- Frame and lock cylinder of a robot tool changer; 400 a year, under 5 kg.
- Datum: front face and axis.
- Wrist behind: ISO 9409-1-125-6-M10, recess 80 H7 and over 6 deep, screws from 30°.
- Ball holder: flange 160 x 15, neck 108 to 23.5 deep, four M6 on R62.5 from 16.5°, 10 mm dowel at 0°.
- Piston: 106, stops 54 deep; 48 mm spring seats 57 deep; 6 mm key pin at R35, 0°.
- Guide pins: 16, 24 deep, R92.5, at 45°, 135°, 315°; 7.2 kN sideways each; replaced when worn.
- Air coupling: M24 x 1.5 at (-72, -72), seat 11.5 deep.
- Ports: G 1/2, two G 1/8; 10 bar.
- Switches: two 6.5 x 25, 31 and 44 deep at 315°, for the piston's magnet, which is 29 deep on the stop without a tool, about 32 when locked on a tool and 42 when open; one 6.5 x 22 facing forwards.
- Side modules: four with M6 on 44 x 30, one with M10 72 apart.
- Room: 225 square, 70 deep.

About 1.4 litres of metal would weigh 11 kg in steel, so I use 7075-T6, at 4 kg. It is milled from plate, bored on the lathe from the spigot and hard-anodised. A casting would need nearly all the same machining.

The outline is 200 mm square and 59.5 mm thick. Three corners are cut by 41.5 mm, which gives slanted faces 59 mm wide: enough for a 44 mm module pattern on two of them and the switch bay on the third. The fourth corner holds the coupling in a notch with room for a socket.

The cylinder widens to 108 mm at its mouth, so the piston's ring passes the opening duct without touching it. The closing duct enters at the floor, where a channel 3 mm deep leads air under the piston. The switch holes are blind and leave about 2 mm of wall to the cylinder at the thinnest. Behind each guide pin an 8 mm hole lets a worn pin be pressed out.

The part in FreeCAD (millimetres):

```python
"""Body."""

from math import cos, radians, sin, sqrt, tan
import FreeCAD as App
import Part
from FreeCAD import Vector

SIZE, THICK, CORNER, EDGE_R = 200, 59.5, 41.5, 3
AIR_CORNER = 25.5
CYLINDER_D, FLOOR_AT = 106, 54
NECK_D, MOUTH_AT, MOUTH_LEAD, RING_LEAD_ANGLE = 108, 27.5, 1.5, 20  # the cylinder's mouth is wider, so that the piston's ring passes clear of the duct in it
FEED_W, FEED_END = 15, 52.5  # a channel in the floor leads the locking air under the open piston
RECESS_D = 160.4
SPIGOT_D, SPIGOT_H = 80, 6
BOLT_R = 62.5
BOLT_START = 30
BOLT_HOLE = 11
DOWEL_PRESS = 9.97
HOLDER_TAP = (6, 5, 18, 22)
MODULE_TAP = (6, 5, 9, 12)  # where two of them meet under a corner, the modules' screws go 7.5 deep
WATER_TAP = (10, 8.5, 20, 25)
CLIP_TAP = (3, 2.5, 7, 9)
PIN_TAP = (6, 5, 15, 18)
PRESENT_TAP = (4, 3.3, 10.5, 12.5)
PLATE_TAP = (4, 3.3, 9.5, 12)
PILOT_TAP = (9.73, 8.8, 10, 28)  # ISO 228 G 1/8, open and close
SUPPLY_TAP = (20.96, 19, 15, 32)  # ISO 228 G 1/2, tool air
COUPLING_TAP = (24, 22.5, 16, 44)  # M24 x 1.5
RIGHT, UPPER_RIGHT, TOP, UPPER_LEFT, LEFT, BOTTOM, LOWER_RIGHT = 0, 45, 90, 135, 180, 270, 315
MODULE_W, MODULE_L, MODULE_AT, TOP_MODULE = 44, 30, 36, 31  # signal modules: four M6, two pins
LOCATOR_D, LOCATOR_DEPTH = 6, 7
WATER_AT, WATER_BOLT, WATER_LOCATOR, WIDE_SCREW, WIDE_SCREW_AT = 33, 36, 46, 48, (10.5, 49)
MARK_PLACE, MARK_W, MARK_L, MARK_DEPTH = -24, 3, 11, 1
CHANNEL_W, CHANNEL_DEPTH, CHANNEL_AT, CHANNEL_END, BRANCH_AT = 4.5, 8, 42.5, 45, 33
BAY_W, BAY_L, BAY_AT, BAY_R, BAY_DEPTH = 34, 30, 42, 5, 30  # sensor bay
CLIP_W = 12
CLIP_L = 25
CLIP_R = 3
CLIP_SCREW = 10
CLIP_SEAT = 3.2
CLIP_PLAY = 0.2
CLIP_AT = THICK - CLIP_SCREW
CLIPS = {UPPER_RIGHT: [(0, CLIP_AT)], RIGHT: [(-24, CLIP_AT), (24, CLIP_AT)],
         BOTTOM: [(-45, CLIP_AT + BRANCH_AT - CHANNEL_AT)]}
PILOT_AT, DUCT_AT, DUCT_D, SUPPLY_PLACE = (25, 51.5), (25, 53.5), 4, (-59, 44)
SENSOR_AT = (31, 44)
SENSOR_L = 25
SENSOR_HOLE = 6.6
SENSOR_RING_H = 1.2
PRESENT_X = -12
PRESENT_Y = -88
PRESENT_HOLE = 6.6
PRESENT_L = 22
PRESENT_SCREW_AT = 15
CABLE_HOLE, BEND_ROOM_D, BEND_ROOM_DEPTH = 5, 12, 15  # behind its seat, and the open room in which its lead bends
FLANGE_T = 15
LEAD = 0.8
SCREW_START = 16.5
SPRING_SEAT_D = 50
SPRING_SEAT = 3
KEY_XY = (35, 0)
KEY_IN = 8
KEY_PRESS = 5.97
PIN_R = 92.5
PIN_D = 16
PIN_SIDES, PIN_SCREW_AT = (UPPER_RIGHT, UPPER_LEFT, LOWER_RIGHT), 12
PIN_DEPTH = 24
KNOCK_OUT_D = 8  # behind each pin, to press it out when worn
COUPLING_XY, NOTCH_R, NOTCH_DEPTH, NOTCH_TIP_R = (-72, -72), 20, 11.5, 2
PORT_D = 25
PORT_DEPTH = 3.2
HALF = SIZE / 2
FLAT = HALF - CORNER  # half the width of a main side
SLANT = CORNER / sqrt(2)  # half the width of a cut corner
OUTLINE = [(-FLAT, HALF), (FLAT, HALF), (HALF, FLAT), (HALF, -FLAT), (FLAT, -HALF),
           (AIR_CORNER - HALF, -HALF), (-HALF, AIR_CORNER - HALF), (-HALF, FLAT)]
RING_LEAD = (NECK_D - CYLINDER_D) / 2 / tan(radians(RING_LEAD_ANGLE))
SENSOR_DEPTH = SENSOR_L + SENSOR_RING_H


def polar(r, angles):
    return [(r * cos(radians(a)), r * sin(radians(a))) for a in angles]


def module(middle):
    """Screw and pin places of one signal module."""
    rows = (middle - MODULE_W / 2, middle + MODULE_W / 2)
    return [(t, MODULE_AT + k * MODULE_L / 2) for t in rows for k in (-1, 1)], [(t, MODULE_AT) for t in rows]


BOLTS = polar(BOLT_R, range(BOLT_START, 360, 60))
SCREWS = polar(BOLT_R, [SCREW_START + a for a in range(0, 360, 90)])
PINS = polar(PIN_R, PIN_SIDES)
SENSORS = [(0, at) for at in SENSOR_AT]
PILOTS = [(0, at) for at in PILOT_AT]
DUCTS = [(0, at) for at in DUCT_AT]
PLATE_PLACE = (0, sum(SENSOR_AT) / 2)
DOWEL_XY = (BOLT_R, 0)
WATER_BOLTS = [(k * WATER_BOLT, WATER_AT) for k in (-1, 1)]
MODULES = {  # side: screws, pins
    TOP: [a + b for a, b in zip(module(-TOP_MODULE), module(TOP_MODULE))],
    UPPER_RIGHT: module(0),
    UPPER_LEFT: module(0),
    RIGHT: ([(k * WIDE_SCREW, at) for k in (-1, 1) for at in WIDE_SCREW_AT], [(k * WATER_LOCATOR, WATER_AT) for k in (-1, 1)])}
CHANNELS = {  # side: runs of the cable channel as from, to, depth
    TOP: [(CHANNEL_END, FLAT + CHANNEL_W, CHANNEL_AT)],
    UPPER_RIGHT: [(-SLANT - CHANNEL_W, SLANT + CHANNEL_W, CHANNEL_AT)],
    RIGHT: [(-FLAT - CHANNEL_W, FLAT + CHANNEL_W, CHANNEL_AT)],
    LOWER_RIGHT: [(-SLANT - CHANNEL_W, -BAY_W / 4, CHANNEL_AT), (BAY_W / 4, SLANT + CHANNEL_W, BRANCH_AT)],
    BOTTOM: [(-FLAT - CHANNEL_W, -PRESENT_X, BRANCH_AT)]}


def reach(angle):
    """From the axis to a side face."""
    return (HALF + FLAT) / sqrt(2) if angle % 90 else HALF


def side(angle, sunk=0):
    """A side face: x runs clockwise, y is the depth behind the front."""
    x, y = polar(reach(angle) - sunk, [angle])[0]
    turn = App.Rotation(Vector(0, 0, 1), angle - 90) * App.Rotation(Vector(1, 0, 0), -90)
    return App.Placement(Vector(x, y, 0), turn)


def level(depth):
    return App.Placement(Vector(0, 0, -depth), App.Rotation())


def holes(plane, places, d, depth):
    return [Part.makeCylinder(d / 2, depth, Vector(x, y, -depth)).transformed(plane.toMatrix())
            for x, y in places]


def tapped(plane, places, tap):
    thread, drill, thread_depth, drill_depth = tap
    return holes(plane, places, drill, drill_depth) + holes(plane, places, thread, thread_depth)


def lead_in(plane, places, d, depth, angle=30):
    wide = d / 2 + depth * tan(radians(angle))
    return [Part.makeCone(d / 2, wide, depth, Vector(x, y, -depth)).transformed(plane.toMatrix())
            for x, y in places]


def upright(shape):
    """Edges that run along z."""
    return [e for e in shape.Edges if e.BoundBox.ZLength > 1]


def slot(plane, start, end, at, w, depth):
    """A slot along x; start and end are the centres of its round ends."""
    r = w / 2
    a, b = Vector(start, at - r, 0), Vector(end, at - r, 0)
    c, d = Vector(end, at + r, 0), Vector(start, at + r, 0)
    wire = Part.Wire([
        Part.LineSegment(a, b).toShape(),
        Part.Arc(b, Vector(end + r, at, 0), c).toShape(),
        Part.LineSegment(c, d).toShape(),
        Part.Arc(d, Vector(start - r, at, 0), a).toShape()])
    return Part.Face(wire).extrude(Vector(0, 0, -depth)).transformed(plane.toMatrix())


def pocket(plane, place, w, l, r, depth):
    """A rectangular pocket with round corners, centred on its place."""
    x, y = place
    box = Part.makeBox(w, l, depth, Vector(x - w / 2, y - l / 2, -depth))
    return box.makeFillet(r, upright(box)).transformed(plane.toMatrix())


def block(top, bottom):
    """The outline between two depths."""
    points = [Vector(x, y, -top) for x, y in OUTLINE]
    solid = Part.Face(Part.makePolygon(points + points[:1])).extrude(Vector(0, 0, top - bottom))
    return solid.makeFillet(EDGE_R, upright(solid))


notch = App.Placement(Vector(*COUPLING_XY, 0), App.Rotation(Vector(0, 0, 1), 45))
front = block(0, NOTCH_DEPTH).cut(slot(notch, -CORNER, 0, 0, 2 * NOTCH_R, NOTCH_DEPTH))
tips = sorted(upright(front), key=lambda e: e.CenterOfMass.x + e.CenterOfMass.y)[:2]
front = front.makeFillet(NOTCH_TIP_R, tips)

spigot = Part.makeCylinder(SPIGOT_D / 2, SPIGOT_H, Vector(0, 0, -THICK - SPIGOT_H))
spigot = spigot.makeChamfer(LEAD, [e for e in spigot.Edges if e.BoundBox.ZMax < -THICK - SPIGOT_H / 2])

body = block(NOTCH_DEPTH, THICK).fuse(front).fuse(spigot).removeSplitter()

# cylinder and fastenings
cuts = holes(level(0), [(0, 0)], RECESS_D, FLANGE_T)
cuts += holes(level(0), [(0, 0)], NECK_D, MOUTH_AT)
cuts += holes(level(0), [(0, 0)], CYLINDER_D, FLOOR_AT)
cuts += holes(level(FLOOR_AT), [(0, 0)], SPRING_SEAT_D, SPRING_SEAT)
cuts += lead_in(level(FLANGE_T), [(0, 0)], NECK_D, MOUTH_LEAD)
cuts += lead_in(level(MOUTH_AT), [(0, 0)], CYLINDER_D, RING_LEAD, RING_LEAD_ANGLE)
cuts += holes(level(FLOOR_AT), [KEY_XY], KEY_PRESS, KEY_IN + 1)
cuts += holes(level(0), BOLTS, BOLT_HOLE, THICK)
cuts += holes(level(0), [DOWEL_XY], DOWEL_PRESS, THICK)
cuts += tapped(level(FLANGE_T), SCREWS, HOLDER_TAP)
cuts += holes(level(0), PINS, PIN_D, PIN_DEPTH)
cuts += holes(level(0), PINS, KNOCK_OUT_D, THICK)
cuts += lead_in(level(0), PINS, PIN_D, LEAD)
for angle in PIN_SIDES:
    cuts += tapped(side(angle), [(0, PIN_SCREW_AT)], PIN_TAP)

# air ports
cuts += tapped(level(NOTCH_DEPTH), [COUPLING_XY], COUPLING_TAP)
cuts += holes(level(NOTCH_DEPTH), [COUPLING_XY], PORT_D, PORT_DEPTH)
cuts += lead_in(level(NOTCH_DEPTH), [COUPLING_XY], PORT_D, LEAD)
cuts += tapped(side(LEFT), [SUPPLY_PLACE], SUPPLY_TAP)
cuts += tapped(side(LEFT), PILOTS, PILOT_TAP)
cuts += holes(side(LEFT), DUCTS, DUCT_D, HALF)
cuts.append(slot(level(FLOOR_AT), FEED_W / 2 - FEED_END, -FEED_W / 2, 0, FEED_W, SPRING_SEAT))

# faces for modules
for angle, (screws, pins) in MODULES.items():
    cuts += tapped(side(angle), screws, MODULE_TAP)
    cuts += holes(side(angle), pins, LOCATOR_D, LOCATOR_DEPTH)
cuts += tapped(side(RIGHT), WATER_BOLTS, WATER_TAP)
mark = side(UPPER_RIGHT) * App.Placement(Vector(MARK_PLACE, 0, 0), App.Rotation(Vector(0, 0, 1), 90))
cuts.append(slot(mark, MARK_W / 2 - MARK_L, MARK_L - MARK_W / 2, 0, MARK_W, MARK_DEPTH))

# sensors and their leads
cuts.append(pocket(side(LOWER_RIGHT), (0, BAY_AT), BAY_W, BAY_L, BAY_R, BAY_DEPTH))
cuts += holes(side(LOWER_RIGHT, BAY_DEPTH), SENSORS, SENSOR_HOLE, SENSOR_DEPTH)
cuts += tapped(side(LOWER_RIGHT, BAY_DEPTH), [PLATE_PLACE], PLATE_TAP)
cuts += holes(level(0), [(PRESENT_X, PRESENT_Y)], PRESENT_HOLE, PRESENT_L)
cuts += holes(level(0), [(PRESENT_X, PRESENT_Y)], CABLE_HOLE, BRANCH_AT)
cuts += holes(side(BOTTOM), [(-PRESENT_X, BRANCH_AT)], BEND_ROOM_D, BEND_ROOM_DEPTH)
cuts += tapped(side(BOTTOM), [(-PRESENT_X, PRESENT_SCREW_AT)], PRESENT_TAP)
for angle, runs in CHANNELS.items():
    for start, end, at in runs:
        cuts.append(slot(side(angle), start, end, at, CHANNEL_W, CHANNEL_DEPTH))
for angle, places in CLIPS.items():
    for t, at in places:
        cuts.append(pocket(side(angle), (t, at + CLIP_SCREW), CLIP_W + 2 * CLIP_PLAY,
                           2 * (CLIP_L + CLIP_PLAY), CLIP_R, CLIP_SEAT))
    cuts += tapped(side(angle, CLIP_SEAT), places, CLIP_TAP)

for tool in cuts:
    body = body.cut(tool)

result = body.removeSplitter()
Part.show(result)
```
